Job: carry torque from a gearbox shaft to a crank in a robot's shoulder, while an arm plate turns freely round the same part.

Distances are from the arm plate's inner face, positive toward the gearbox.
- Gearbox: shaft 12 mm, reaching to -10; 15 mm collar ending at 11.4; key 4 mm wide, top 7.5 from the axis, from -8.6 to 7.4.
- Arm plate bearing: 20 x 27 x 4 mm, from 0 to 4, inner ring 22.4 mm outside. It alone fixes the part along the shaft.
- Side plate that holds the gearbox: its inner face lies at 7, with a 20 mm hole round the shaft, which the part must clear.
- Crank: its face lies at -16.85, with a 20 mm recess 2.2 deep and four M4 screws on a 30 mm circle, at 45° to the key.
- A home sensor reads a 4 x 2 mm magnet at -7, at 20 mm radius, 123° anticlockwise from the key as seen from the gearbox.
- Stall torque 16 N m.
- Yearly need: 300.

Everything here is concentric, so I turn it from 6061-T6, then broach the keyway and drill the holes.

The body is 40 mm across, which leaves metal outside the screw circle and puts the magnet's pocket at the right radius. Toward the gearbox comes a 20 mm seat for the bearing. A step of 22 mm, 0.5 high, touches only the inner ring and holds the body off the arm plate. An 18 mm nose follows and ends 0.5 short of the shaft's collar, so the bearing alone decides the position.

At the other end a 19.98 mm pilot, 2 long, centres the crank; the four screws carry 16 / 0.015 / 4 = 267 N each.

The key is the hardest-worked place: 16 / 0.00675 = 2,370 N on 12 x 1.5 mm is 132 MPa, about half the yield. An M5 set screw presses on the key and locks the hub once its place is found.

The model, in CadQuery:

```python
"""Crank hub."""

from math import cos, radians, sin, tan
import cadquery as cq


def polar(radius, angle, centre=(0, 0)):
    return (centre[0] + radius * cos(radians(angle)), centre[1] + radius * sin(radians(angle)))


def pitch_circle(diameter, count, start=0):
    return [polar(diameter / 2, start + 360 * k / count) for k in range(count)]


THICK = 7.94
STOUT = 6.35
BREAK = 0.4
SLIP = 0.02
OUTPUT_D = 12
OUTPUT_COLLAR = 3.5
KEY_W = 4
KEYWAY_TOP = 7.8
F695 = (5, 13, 4, 7.6, 15, 1)
B6704 = (20, 27, 4, 22.4, 0, 0)
MAGNET_L = 2
MAGNET_POCKET = 4.1
SIDE_IN = 32
SIDE_OUT = SIDE_IN + THICK
PIN_SHOULDER = 0.5
PAIR_W = STOUT + 2 * F695[5]
UPPER_IN, FORE_IN = 25, 17.5
CRANK_OUT = FORE_IN - PAIR_W - 2 * PIN_SHOULDER
HUB_D = 40
HUB_PILOT = B6704[0]
HUB_PILOT_L = 4.5
CRANK_HUB_L, HUB_STEP, HUB_STEP_D = UPPER_IN - CRANK_OUT, 0.5, 22
HUB_HOLES, HUB_SCREW_Z = pitch_circle(30, 4, 45), 7
HUB_NOSE_D, DRIVE_NOSE, NOSE_CLEAR = 18, SIDE_OUT - OUTPUT_COLLAR - UPPER_IN, 0.5
CRANK_NOSE = DRIVE_NOSE - NOSE_CLEAR
ELBOW_MAGNET = 123
CRANK_PILOT_L = 2


def magnet_pocket(angle):
    """A reamed hole, with the drill's point."""
    point = MAGNET_L + MAGNET_POCKET / 2 / tan(radians(59))
    plane = cq.Plane(
        origin=(*polar(HUB_D / 2, angle), -HUB_SCREW_Z),
        xDir=(0, 0, 1),
        normal=(*polar(1, angle + 90), 0),
    )
    return (
        cq.Workplane(plane)
        .polyline([(0, 1), (MAGNET_POCKET / 2, 1), (MAGNET_POCKET / 2, -MAGNET_L), (0, -point)])
        .close()
        .revolve(360, (0, 0), (0, 1))
    )


def keyway():
    """A hub's keyway on +x, and the thread for the set screw that bears on the key."""
    screw = (
        cq.Workplane("YZ", origin=(OUTPUT_D / 3, 0, -HUB_SCREW_Z))
        .circle(5 / 2)
        .extrude(HUB_D / 2)
    )
    return (
        cq.Workplane("XY")
        .box(KEYWAY_TOP, KEY_W, 2 * HUB_D, centered=(False, True, True))
        .union(screw)
    )


def hub(length, step, nose, magnet, crank_pilot):
    """A keyed hub; z = 0 is the arm plate's inner face, and pilot and nose point to the gearbox."""
    body = (
        cq.Workplane("XY", origin=(0, 0, -length))
        .circle(HUB_D / 2)
        .extrude(length - step)
        .edges("%CIRCLE")
        .chamfer(BREAK)
        .faces(">Z")
        .workplane()
        .circle(HUB_STEP_D / 2)
        .extrude(step)
        .faces(">Z")
        .workplane()
        .circle(HUB_PILOT / 2)
        .extrude(HUB_PILOT_L)
        .faces(">Z")
        .edges()
        .chamfer(BREAK)
        .faces(">Z")
        .workplane()
        .circle(HUB_NOSE_D / 2)
        .extrude(nose - HUB_PILOT_L)
        .faces("<Z")
        .workplane()
        .circle((HUB_PILOT - SLIP) / 2)
        .extrude(crank_pilot)
        .faces("<Z")
        .workplane()
        .hole(OUTPUT_D)
        .faces("<Z or >Z")
        .edges()
        .chamfer(BREAK)
    )
    holes = cq.Workplane("XY").pushPoints(HUB_HOLES).circle(4 / 2).extrude(HUB_D, both=True)
    return body.cut(keyway()).cut(holes).cut(magnet_pocket(magnet))


CRANK_HUB_SIZES = (CRANK_HUB_L, HUB_STEP, CRANK_NOSE, ELBOW_MAGNET, CRANK_PILOT_L)

result = hub(*CRANK_HUB_SIZES)
```
